Please design the rigid wedge that shuts a 300 mm pipe against 10 bar of water or steam, or less pressure at up to 425 °C. Measure from the crossing of pipe and stem axes, valve shut.

- Seats: the two sealing planes cross the pipe's axis 28 mm either side and lean outward 5° toward the top. Separate facing rings, 292 to 320 mm in diameter, fill the last 2 mm.
- Guides: two upright ribs, 20 mm wide along the pipe, with inner faces 153 mm to each side. The chest wall is at 175 mm.
- Stem: a head 19 mm high, 60 mm across the pipe and 48 mm along it, with its underside at 122 mm and a 31 mm neck above. It pushes or pulls with 56 kN.

The wedge must find both seats by itself, and the guides must take side load before the stem does. A 312 mm lift has to clear the bore. We make 300 a year, without permanent dies.

The wedge has to seal on two inclined planes, hang loosely on the stem and clear the bore when lifted. Sand-cast steel suits the heat and needs only a pattern. The facing lands are milled 2 mm under the sealing planes.

The disc is dished from both sides to a 30 mm web. As a simply supported disc at 10 bar it sees 1.24 × (155/30)² = 33 MPa.

At mid-thickness it is 323 mm across. The T-slot has 0.3 mm of height play, so a 312 mm lift brings the wedge's foot to 312 − 0.3 − 161.5 = 150.2 mm, 0.2 mm above the bore's crown. A casting varies more, so this is to be tested.

The slot is 53 mm wide for the head and 36 mm for the neck, which leaves 2.5 mm a side. The ears' grooves are 23 mm wide, with 1.5 mm a side, so the guides touch first. Each slot lip carries 28 kN over 48 mm and is at least 17 mm thick there: 28,000 / (48 × 17) = 34 MPa in shear.

The wall that holds each lip is thinner, 10.2 mm at the slot's floor, and the pull acts 10.6 mm off its middle. Spread over about 100 mm of wall, that makes 28,000 / (100 × 10.2) + 6 × 28,000 × 10.6 / (100 × 10.2²) = 199 MPa. Plain cast steel yields at about 250 MPa cold, but at about 170 MPa at 425 °C, so it would be too weak for a full pull when hot. The wedge is therefore cast in quenched and tempered 2¼Cr-1Mo steel, which still has about 300 MPa at that heat, 1.5 times the stress. This steel hardens beside a weld, so the wedge is preheated to about 200 °C for welding on the facing rings, and tempered again at about 680 °C before the sealing faces are finished.

The part in CadQuery (millimetres):

```python
"""Wedge, in quenched and tempered 2¼Cr-1Mo cast steel."""

from math import cos, radians, sin
import cadquery as cq

DRAFT = 1.5
GUIDE_W, GUIDE_Y, GUIDE_PLAY, HEAD_PLAY = 20, 153, 1.5, 2.5  # the wedge meets its guides before the stem
SEAT_D = 322
SEAT_ANGLE = 5
WEDGE_T, WEDGE_WEB, DISH_D, EAR_Y, EAR_H = 56, 30, 284, 167, 80
FACING_T = 2
HEAD_W = 48
HEAD_H = 19
STEM_NECK = 31
SLOT_DEPTH = 39
SLOT_Z = SEAT_D / 2 - SLOT_DEPTH


def turned(start_d, start, end_d, end):
    """A solid cone about x, between two diameters."""
    return (
        cq.Workplane("XY")
        .polyline([(start, 0), (start, start_d / 2), (end, end_d / 2), (end, 0)])
        .close()
        .revolve(360, (0, 0, 0), (1, 0, 0))
    )


def rounded(width, height, r):
    return cq.Sketch().rect(width, height).vertices().fillet(r)


SEAT_PLANE = cq.Plane(
    origin=(WEDGE_T / 2, 0, 0),
    xDir=(0, 1, 0),
    normal=(cos(radians(SEAT_ANGLE)), 0, -sin(radians(SEAT_ANGLE))),
)


def wedge_casting(stock=0):
    """A disc with two guide ears, dished from both sides."""
    ears = cq.Workplane("YZ").placeSketch(rounded(2 * EAR_Y, EAR_H, 8)).extrude(23, taper=DRAFT)
    dish = turned(DISH_D - 30, WEDGE_WEB / 2, DISH_D, 50).edges("<X").fillet(10)
    # boss round the T-slot
    boss = (
        cq.Workplane("YZ", origin=(0, 0, SLOT_Z))
        .placeSketch(rounded(150, 40, 18))
        .extrude(40, taper=5)
    )
    beyond_seat = (
        cq.Workplane(SEAT_PLANE)
        .workplane(offset=stock - FACING_T)
        .rect(2 * SEAT_D, 2 * SEAT_D)
        .extrude(SEAT_D)
    )
    return (
        turned(SEAT_D + 1, 0, SEAT_D - 2, 50)
        .union(ears)
        .cut(dish)
        .union(boss)
        # the foot of the boss on the floor of the dish
        .edges(cq.selectors.NearestToPointSelector((WEDGE_WEB / 2, 0, SLOT_Z - 18.7)))
        .fillet(5)
        .cut(beyond_seat)
        .mirror("YZ", union=True)
    )


T_HALF = [
    (HEAD_W / 2 + HEAD_PLAY, SLOT_Z),
    (HEAD_W / 2 + HEAD_PLAY, SLOT_Z + HEAD_H + 0.3),
    (STEM_NECK / 2 + HEAD_PLAY, SLOT_Z + HEAD_H + 0.3),
    (STEM_NECK / 2 + HEAD_PLAY, EAR_Y),
]
T_SLOT = T_HALF + [(-x, z) for x, z in T_HALF[::-1]]

t_slot = cq.Workplane("XZ").polyline(T_SLOT).close().extrude(EAR_Y, both=True)
guides = (
    cq.Workplane("XY")
    .rarray(1, 2 * (GUIDE_Y - GUIDE_PLAY) + 40, 1, 2)
    .box(GUIDE_W + 2 * GUIDE_PLAY, 40, SEAT_D)
)

result = wedge_casting().cut(t_slot).cut(guides)
```
